- Forms the rear three sides of a hexagonal electrical cabinet, 904 across flats; another piece closes the other three.
- Stands on a steel plate (height 0), with two M4 threads in the rear side's direction, 436 from the axis and 170 to each side.
- A flat lid closes the cabinet at height 280. It is held by an M5 screw at the middle of each side, 435 from the axis, driven from above.
- Under each of the two oblique sides a box spoke, 120 wide and 50 high, passes along the plate.
- The rear side carries a fan with a 120 mm frame, 38 deep, holes on a 105 square, and a grommet for a 40 mm hole. The fan sits inside, with a wire finger guard, 2 thick, between it and the side.
- Equipment inside reaches 405 from the axis and 132 high at the rear.
- Indoors; 100 a year; loads are only the lid and fan.

Three sides with their fixing tabs can come from one sheet, so the only seams are the two where the cabinet's halves are welded together. DC01 of 2 mm bends cleanly and is stiff enough for a lid and a fan.

Two 60° bends form the hexagon's corners. Each side has a tab at the top, 40 wide and 28 deep, with a 6.4 mm hole for an M5 clinch nut, because nobody can hold a nut under a closed lid. The rear side also has a foot 400 long with two 5.5 mm holes, wide enough to absorb the bends' tolerance.

The oblique sides are notched 136 wide and 58 high, which leaves 8 mm round each spoke.

The fan's opening is 104 across, centred 174 up, so the fan's deep frame sits above most of the equipment. The 40 mm cable hole is below it, at 60.

The part in CadQuery (millimetres):

```python
"""Cabinet rear. The top of the plate, height 0 in the brief, lies at z = 20; the rear is toward -y."""

from math import cos, radians, sin, tan
import cadquery as cq

BASE_Z = 20
SPOKE_W = 120
SPOKE_H = 50
CABINET, CABINET_TOP = 452, 300
LEDGE = 28
FAN_HOLES = 105
VENT_D = 104
VENT_Z = 194
INLET_D = 40
INLET_Z = 80
SKIN = 2
CLINCH = {5: (8.7, 2, 6.4), 6: (11, 4, 8.7)}
CLEAR = {3: 3.4, 4: 4.5, 5: 5.5, 6: 6.6, 8: 9, 10: 10.5}
WIDE = {4: 5.5, 5: 7, 6: 7.5}  # where bends and welds lie between the holes

SIDES = (-1, 1)
SPOKE_TOP = BASE_Z + SPOKE_H
BEND = 2 * SKIN  # outside radius of the bends
RELIEF = 1.5 * SKIN


def tand(a):
    return tan(radians(a))


def turned(x, y, angle):
    c, s = cos(radians(angle)), sin(radians(angle))
    return (x * c - y * s, x * s + y * c)


def about_z(body, angle):
    return body.rotate((0, 0, 0), (0, 0, 1), angle)


def flange(length, z, up):
    """A ledge bent inward from the rear wall at height z, with the strip of wall beside its bend."""
    return (
        cq.Workplane("YZ")
        .moveTo(-CABINET, z + up * (BEND + SKIN))
        .lineTo(-CABINET, z + up * BEND)
        .tangentArcPoint((-CABINET + BEND, z), relative=False)
        .lineTo(-CABINET + LEDGE, z)
        .lineTo(-CABINET + LEDGE, z + up * SKIN)
        .lineTo(-CABINET + BEND, z + up * SKIN)
        .tangentArcPoint((-CABINET + SKIN, z + up * BEND), relative=False)
        .lineTo(-CABINET + SKIN, z + up * (BEND + SKIN))
        .close()
        .extrude(length / 2, both=True)
    )


def gap(width, depth, z):
    """What is cut from the rear wall at its top or bottom edge."""
    return cq.Workplane("XY", origin=(0, -CABINET + SKIN / 2, z)).box(width, 2 * SKIN, 2 * depth)


# three faces of the hexagon
half = CABINET * tand(30)
inner = CABINET - SKIN
free = half - SKIN * 0.6
right = [
    (half, -CABINET),
    turned(free, -CABINET, 60),
    turned(free, -inner, 60),
    (inner * tand(30), -inner),
]
left = [(-x, y) for x, y in reversed(right)]
wall = (
    cq.Workplane("XY", origin=(0, 0, BASE_Z))
    .polyline(right + left)
    .close()
    .extrude(CABINET_TOP - BASE_Z)
)
wall = wall.edges("|Z").edges(">>Y[1]").fillet(BEND - SKIN)
wall = wall.edges("|Z").edges("<Y").fillet(BEND)

# notches for the spokes
notch = gap(SPOKE_W + 16, SPOKE_TOP + 8 - BASE_Z, BASE_Z)
for s in SIDES:
    wall = wall.cut(about_z(notch, s * 60))

# a tab for the lid on each face, and a foot at the rear
tab, tab_gap = flange(40, CABINET_TOP, -1), gap(40 + 2 * RELIEF, BEND + SKIN, CABINET_TOP)
for angle in (0, -60, 60):
    wall = wall.cut(about_z(tab_gap, angle)).union(about_z(tab, angle))
wall = wall.cut(gap(400 + 2 * RELIEF, BEND + SKIN, BASE_Z)).union(flange(400, BASE_Z, 1))

# vent, inlet and fan holes
rear = cq.Workplane("XZ", origin=(0, -CABINET, 0))
wall = wall.cut(rear.center(0, VENT_Z).circle(VENT_D / 2).extrude(-SKIN))
wall = wall.cut(rear.center(0, INLET_Z).circle(INLET_D / 2).extrude(-SKIN))
wall = wall.cut(
    rear.center(0, VENT_Z).rarray(FAN_HOLES, FAN_HOLES, 2, 2).circle(CLEAR[4] / 2).extrude(-SKIN)
)

# lid and foot holes
wall = wall.cut(
    cq.Workplane("XY", origin=(0, 0, CABINET_TOP))
    .polarArray(CABINET - 17, -150, 120, 3)
    .circle(CLINCH[5][2] / 2)
    .extrude(-SKIN)
)
wall = wall.cut(
    cq.Workplane("XY", origin=(0, 0, BASE_Z))
    .pushPoints([(s * 170, -CABINET + 16) for s in SIDES])
    .circle(WIDE[4] / 2)
    .extrude(SKIN)
)

result = wall
```
